Needed: 600 a year of the plate that closes the undriven end of a ball screw slide and supports the screw there. Heights run from the slide's underside, depths from the plate's inner face outward.

- Bearing: 32 mm outside, 9 wide, axis at z = 53, from depth 1 to 10. The shaft ends at depth 14. Heat moves both by a few tenths of a millimetre, and the bearing must follow freely.
- Base end face, 170 wide: M8 threads at (±38, 25.5) and (±69, 8); 4 mm dowels at (±22.5, 10), standing 6 proud.
- A 40 mm bumper round the screw can press outward on the inner face with 2,150 N.
- An optional top cover, roof at z = 95, rests a foot at z = 76. Two M4 screws come down at x = ±30, depth 10.
- Chips and oil mist outside.

The bearing must slide but stay clean, so its bore is blind: 16 mm deep in a 20 mm plate, with a 4 mm floor and no separate cap. That leaves 6 mm behind the bearing and 2 mm beyond the shaft. The bore is held to H7, 32.000 to 32.025 mm, so that the bearing's outer ring can slide.

Above z = 76 the plate is cut back to a ledge for the cover's foot, with two M4 threads. A lip 3 mm thick stays standing behind it up to z = 95 and closes the cover's end.

The bumper's push acts above all the screws and tries to tip the plate off. If the upper pair held it alone, each would carry 2,150 × 53 / (2 × 25.5) = 2.2 kN, which is light for a tightened M8. Their heads are sunk 10 mm, with 10 mm of plate under them.

Milled from 6061-T6 plate. Bore and dowel holes are cut in one set-up, since together they place the screw. One dowel seat is a slot, to forgive pitch error.

The part in build123d (millimetres):

```python
"""Far plate. Its outer face lies on z = 0, its inner face on z = 20; the brief's heights run along y here."""

import math
from build123d import *

AXIS_Z = 53  # the screw's axis above the underside
LEAD_IN = 0.5  # chamfer at the bearing's bore
EDGE = 0.3  # chamfer at tapped holes and dowel seats
DRILL_POINT = 118
PITCH = {2.5: 0.45, 3: 0.5, 4: 0.7, 5: 0.8, 6: 1, 8: 1.25}
TAP_DRILL = {3: 2.5, 4: 3.3, 5: 4.2, 6: 5, 8: 6.8}
CLEARANCE = {2.5: 2.7, 3: 3.4, 4: 4.5, 6: 6.6, 8: 9}
RUN_OUT = 4  # pitches of drilled hole under a blind thread
DOWEL_SLIP_D, DOWEL_SLIP_DEPTH = 4.02, 7
DOWEL_SLOT = 1  # between the slot's centres: it takes up the error in the pair's pitch
DOWEL_DRILL, REAM_ROOM = 3.8, 0.5  # drilled hole under a reamed one
WIDTH = 170
FOOT_X, FOOT_Z = 80, 9  # bevel at the underside
SHOULDER_Z = 54  # the sides lean in from here
CORNER_X, CORNER_Z, CORNER_R = 70, 91, 4
CROWN_X, HEIGHT = 41, 95
RIB_X = 22.5
END_LOWER = (69, 8)
FAR_UPPER = (38, 25.5)  # the upper screws into the base: x and height
END_M = 8
END_SINK_D, END_SINK_DEPTH = 14, 10
END_DOWEL_Z = 10
FAR_PLATE_T, FAR_LIP_T, FAR_EDGE = 20, 3, 1
COVER_SEAT_Z = 76  # ledge for the foot under the cover's far end, beyond the carriage's travel; two screws come down through roof and foot
COVER_M, COVER_TAP_DEPTH, COVER_SCREW_X = 4, 10, 30
FLOAT_BORE_DEPTH = 16  # the floating bearing slides in it
BEARING_D = 32
SIDES = (-1, 1)
FAR_END_SCREWS = [(s * x, z) for s in SIDES for x, z in (FAR_UPPER, END_LOWER)]
END_DOWELS = [(s * RIB_X, END_DOWEL_Z) for s in SIDES]
ALONG_Y = (-90, 0, 0)  # turns a piece's z to +y
DOWNWARD = (180, 0, 0)


def both_halves(half):
    """A closed outline from its right half, which runs upward."""
    return [*half, *[(-x, z) for x, z in reversed(half)]]


def turned(*corners):
    """The solid that an outline of (radius, z) gives about z."""
    with BuildPart() as solid:
        with BuildSketch(Plane.XZ):
            with BuildLine():
                Polyline(*corners, close=True)
            make_face()
        revolve(axis=Axis.Z)
    return solid.part


def point_of(d):
    """Length of a twist drill's point."""
    return d / 2 / math.tan(math.radians(DRILL_POINT / 2))


def bore(d, depth, lead_in=LEAD_IN):
    """A flat-bottomed hole with a chamfered mouth, from z = 0 down."""
    return turned((0, 0), (d / 2 + lead_in, 0), (d / 2, -lead_in), (d / 2, -depth), (0, -depth))


def drilled(d, depth):
    """A blind hole with its drill point, from z = 0 down."""
    return turned((0, 0), (d / 2, 0), (d / 2, -depth), (0, -depth - point_of(d)))


def tapped(m, depth):
    """A blind thread with its run-out and drill point, from z = 0 down."""
    core, floor = TAP_DRILL[m], depth + RUN_OUT * PITCH[m]
    return turned((0, 0), (m / 2 + EDGE, 0), (m / 2, -EDGE), (m / 2, -depth), (core / 2, -depth), (core / 2, -floor), (0, -floor - point_of(core)))


def reamed(d, depth):
    """A blind dowel hole with the drilled hole under it, from z = 0 down."""
    core, floor = DOWEL_DRILL, depth + REAM_ROOM
    return turned((0, 0), (d / 2 + EDGE, 0), (d / 2, -EDGE), (d / 2, -depth), (core / 2, -depth), (core / 2, -floor), (0, -floor - point_of(core)))


def slotted(d, depth):
    """A blind dowel slot along x, milled out from the drilled hole under it, from z = 0 down."""
    with BuildPart() as slot:
        with BuildSketch():
            SlotCenterToCenter(DOWEL_SLOT, d)
        extrude(amount=-depth)
        with BuildSketch():
            SlotCenterToCenter(DOWEL_SLOT, d + 2 * EDGE)
        with BuildSketch(Plane.XY.offset(-EDGE)):
            SlotCenterToCenter(DOWEL_SLOT, d)
        loft()
        add(drilled(DOWEL_DRILL, depth + REAM_ROOM))
    return slot.part


def dowel_seats():
    """What takes a pair of dowels: a hole for the first, a slot for the second."""
    return reamed(DOWEL_SLIP_D, DOWEL_SLIP_DEPTH), slotted(DOWEL_SLIP_D, DOWEL_SLIP_DEPTH)


def plate_outline():
    with BuildSketch() as outline:
        Polygon(*both_halves([(FOOT_X, 0), (WIDTH / 2, FOOT_Z), (WIDTH / 2, SHOULDER_Z), (CORNER_X, CORNER_Z), (CROWN_X, HEIGHT)]), align=None)
        fillet([v for v in outline.vertices() if abs(v.Y - CORNER_Z) < 0.01], CORNER_R)
    return outline.sketch


with BuildPart() as plate:
    with BuildSketch():
        add(plate_outline())
    extrude(amount=FAR_PLATE_T)
    with Locations((0, COVER_SEAT_Z, FAR_LIP_T)):
        Box(WIDTH, HEIGHT, FAR_PLATE_T, align=(Align.CENTER, Align.MIN, Align.MIN), mode=Mode.SUBTRACT)
    chamfer(plate.faces().sort_by(Axis.Z)[-1].edges(), FAR_EDGE)
    with Locations(*[Location((s * COVER_SCREW_X, COVER_SEAT_Z, FAR_PLATE_T / 2), ALONG_Y) for s in SIDES]):
        add(tapped(COVER_M, COVER_TAP_DEPTH), mode=Mode.SUBTRACT)
    with Locations((0, AXIS_Z, FAR_PLATE_T)):
        add(bore(BEARING_D, FLOAT_BORE_DEPTH), mode=Mode.SUBTRACT)
    for (x, y), seat in zip(END_DOWELS, dowel_seats()):
        with Locations((x, y, FAR_PLATE_T)):
            add(seat, mode=Mode.SUBTRACT)
    with Locations(*[Location((x, y, 0), DOWNWARD) for x, y in FAR_END_SCREWS]):
        CounterBoreHole(CLEARANCE[END_M] / 2, END_SINK_D / 2, END_SINK_DEPTH)

result = plate.part
```
